When a carriage runs past its stroke, an inductive switch on it must see a target on the fixed beam and make the drive brake. This is the target. Datum: the line of two M4 threads, 40 mm apart, in the beam's upright back wall.

- Switch: 8 mm across, looks down; its face is 21 mm above the datum and its axis 6 mm out from the wall
- It senses steel at 2 mm; the working gap is 1 mm
- A second switch, 18 mm out at the same height, must not see the target
- After tripping, the carriage may run on 52 mm, with the switch still on
- A bearing block passes 21.6 mm above the datum, reaching 1 mm out from the wall
- The trip point needs 3 mm of adjustment either way
- Oil mist; 400 a year

Steel is needed here: aluminium cuts such a switch's reach to about 0.8 mm, less than the gap. So the flag is 2 mm DC01, laser-cut, bent once and zinc-plated.

Its lip tops out 20 mm above the screws, which leaves 1 mm to the switch and 1.6 mm under the passing block. The lip reaches 12 mm from the wall. That covers the near switch, though the bend falls away by about 0.5 mm under its inner edge, and ends 2 mm short of the far one.

The length is 70 mm. The switch's far edge ends up 56 mm past the trip edge, so it stays covered even with the flag shifted by 3 mm. The two screw holes are slots with 6 mm between centres, which gives the 3 mm of adjustment each way.

The model, in build123d:

```python
"""Overrun flag."""

from collections import Counter
from build123d import *

RIGHT = (1, 0, 0)
BACK = (0, 1, 0)
UP = (0, 0, 1)
CLEAR = {3: 3.4, 4: 4.5, 5: 5.5, 6: 6.6, 8: 9, 10: 10.5}
TRAY_SHEET = 2
OVERRUN_FLAG = (70, (-20, 20), 82.5)


def outline(corners, plane=Plane.XY):
    """A polygon on a plane; a corner's third number is its radius."""
    with BuildSketch() as sketch:
        area = sum(a[0] * b[1] - a[1] * b[0] for a, b in zip(corners, corners[1:] + corners[:1]))
        Polygon(*[c[:2] for c in (corners if area > 0 else corners[::-1])], align=None)
        for u, v, radius in (c for c in corners if len(c) == 3):
            fillet(sketch.vertices().sort_by_distance((u, v, 0))[0], radius)
    return plane * sketch.sketch


def prism(corners, axis, start, end, mode=Mode.ADD):
    """An outline drawn along x (corners are y, z), y (x, z) or z (x, y)."""
    plane, way = {"x": (Plane.YZ.offset(start), RIGHT), "y": (Plane.XZ.offset(-start), BACK), "z": (Plane.XY.offset(start), UP)}[axis]
    extrude(outline(corners, plane), end - start, dir=way, mode=mode)


def folded(path, t):
    """The section of a sheet that lies to the left of a path, bent at an inside radius of t."""
    ways = [(Vector(*b) - Vector(*a)).normalized() for a, b in zip(path, path[1:])]
    near, far = [], []
    for point, before, after in zip(path, ways[:1] + ways, ways + ways[-1:]):
        other = Vector(*point) + Vector(UP).cross(before + after) * (t / (1 + before.dot(after)))
        turn = before.cross(after).Z
        radii = ((), ()) if abs(turn) < 1e-6 else ((2 * t,), (t,)) if turn > 0 else ((t,), (2 * t,))
        near.append((*point, *radii[0]))
        far.append((other.X, other.Y, *radii[1]))
    return near + far[::-1]


def break_edges(part, t, size):
    """Chamfers a sheet's outline and cut-outs on both faces; size 0 leaves them as the laser cuts them."""
    if size:
        sides = [face for face in part.faces() if all(abs(edge.length - t) > 0.001 for edge in face.edges())]
        rims = Counter(edge for face in sides for edge in face.edges() if not edge.is_closed)
        chamfer([edge for edge, count in rims.items() if count == 1], size)


def flag(path, length, holes, edge=0):
    """Its slots set the switching point 3 either way."""
    with BuildPart() as p:
        prism(folded([*path, (0, -9)], TRAY_SHEET), "x", -length / 2, length / 2)
        with BuildSketch(Plane.XZ), Locations(*[(x, 0) for x in holes]):
            SlotCenterToCenter(6, CLEAR[4])
        extrude(amount=-TRAY_SHEET, mode=Mode.SUBTRACT)
        break_edges(p.part, TRAY_SHEET, edge)
    return p.part


result = flag([(12, 20), (0, 20)], *OVERRUN_FLAG[:2])
```
